A rotary evaporator's glass tube slides through a steel hub and is held by three plastic balls. Turning this ring by hand through 60° must press the balls into dents in the tube, or free them.

Datum: the hub's axis, with z = 0 at the ball centres and z toward the flask.

- Hub: 30 mm in diameter where the ring turns.
- Balls: 7 mm, 120° apart; centres at radius 13 mm when locked, 14.7 mm when free.
- A wave washer, 30.5 x 40 mm, pushes with 100 N from z = -4; a circlip, 35 mm across, stops the ring at z = 7.3.
- The head's cover surrounds the ring with a 72 mm opening up to z = -2.
- A nut in front sweeps a radius of 30.1 mm and can come back to z = 8.8.
- The balls drive the tube with up to 0.7 N m at 300 rpm. The ring must not work loose.
- Solvent splashes. Yearly need: 3,000.

Three cam pockets inside the ring do the work. Over the first 45° of turn each pocket's wall pushes its ball in by 1.7 mm. Over the last 15° the wall keeps one radius, so a ball that pushes outward can't turn the ring back. A round seat ends the pocket and stops the ring against the ball.

The washer adds friction: 2 faces x 0.2 x 100 N x 17.5 mm = 700 N mm. For the fingers that is 700 / 32 = 22 N at three lugs, 6 mm high, on the front face. The lugs' inner sides stand 30.7 mm from the axis, just outside the nut's sweep.

The ring is moulded in glass-filled polypropylene: it stands the solvents, and the tool forms the cams at no extra cost. It is a cup 70 mm across, which leaves 1 mm to the cover, with a 3 mm front wall and a 2.5 mm skirt. The bore tapers from 30.5 to 30.2 mm, so it turns freely on the hub and leaves the core.

CAD program (CadQuery, mm):

```python
"""Lock ring. Here the ball centres lie at z = 56, not at 0 as in the brief."""

from math import cos, radians, sin
import cadquery as cq

COVE = 1.5
CIRCLIP_Z = 63.3
LOCK_TURN = 60
LOCK_R = 35
LOCK_Z = 52
LOCK_FACE = CIRCLIP_Z
BALL_D, BALL_R, BALL_LIFT = 7, 13, 1.7  # balls and cams


def polar(r, angle, x=0, y=0):
    return x + r * cos(radians(angle)), y + r * sin(radians(angle))


def cam_pocket(z, wall=0):
    """A ball's way: freed at one end, pressed in by a ramp, kept in by a dwell, and stopped in a round seat."""
    blend = 2
    r = BALL_D / 2 + 0.1 - blend
    free, ramp, knee, dwell, end = (
        polar(BALL_R + r + lift, a)
        for a, lift in ((-LOCK_TURN, BALL_LIFT), (-38, 0.9), (-15, 0), (-7.5, 0), (0, 0))
    )
    back, bend, seat, front = (
        polar(r, a + b, *polar(BALL_R + lift, a))
        for a, lift, turns in ((-LOCK_TURN, BALL_LIFT, (-90, -45)), (0, 0, (45, 90)))
        for b in turns
    )
    return (
        cq.Workplane("XY", origin=(0, 0, z))
        .moveTo(*polar(8, -LOCK_TURN / 2))
        .lineTo(*back)
        .threePointArc(bend, free)
        .threePointArc(ramp, knee)
        .threePointArc(dwell, end)
        .threePointArc(seat, front)
        .close()
        .offset2D(blend + wall)
    )


ceiling = LOCK_FACE - 3
pocket = cam_pocket(LOCK_Z).extrude(ceiling - LOCK_Z, taper=0.7).faces(">Z").edges().fillet(COVE)

boss = cq.Workplane("XY", origin=(0, 0, ceiling)).circle(18.4).extrude(-1)
cam = cam_pocket(ceiling, 2.8).extrude(-1)
for angle in (0, 120, 240):
    boss = boss.union(cam.rotate((0, 0, 0), (0, 0, 1), angle))
boss = (
    boss.faces(">Z").wires().toPending()
    .offset2D(5)
    .offset2D(-5)  # blends the cams' walls into the boss
    .extrude(LOCK_Z - ceiling, taper=1, combine=False)
)

lock = (
    cq.Workplane("XZ")
    .polyline([
        (0, ceiling), (LOCK_R - 2.8, ceiling), (LOCK_R - 2.5, LOCK_Z),
        (LOCK_R, LOCK_Z), (LOCK_R - 0.3, LOCK_FACE), (0, LOCK_FACE),
    ])
    .close()
    .revolve(360, (0, 0, 0), (0, 1, 0))
    .edges("%CIRCLE").edges(">>Z[-2]").fillet(COVE)
    .edges(">Z").fillet(1)
)

# the boss's root
lock = (
    lock.union(boss)
    .edges(cq.selectors.BoxSelector((-25, -25, ceiling - 0.1), (25, 25, ceiling + 0.1), boundingbox=True))
    .fillet(COVE)
)

for angle in (0, 120, 240):
    lock = lock.cut(pocket.rotate((0, 0, 0), (0, 0, 1), angle))

bore = cq.Workplane("XY", origin=(0, 0, LOCK_Z)).circle(30.5 / 2).extrude(LOCK_FACE - LOCK_Z, taper=0.75)
lock = lock.cut(bore)

tab = (
    cq.Workplane("XY", origin=(32.1, 0, LOCK_FACE))
    .placeSketch(cq.Sketch().rect(2.8, 15).vertices().fillet(1.3).reset())
    .extrude(6, taper=2)
)
for angle in (100, 220, 340):
    lock = lock.union(tab.rotate((0, 0, 0), (0, 0, 1), angle))

result = lock
```
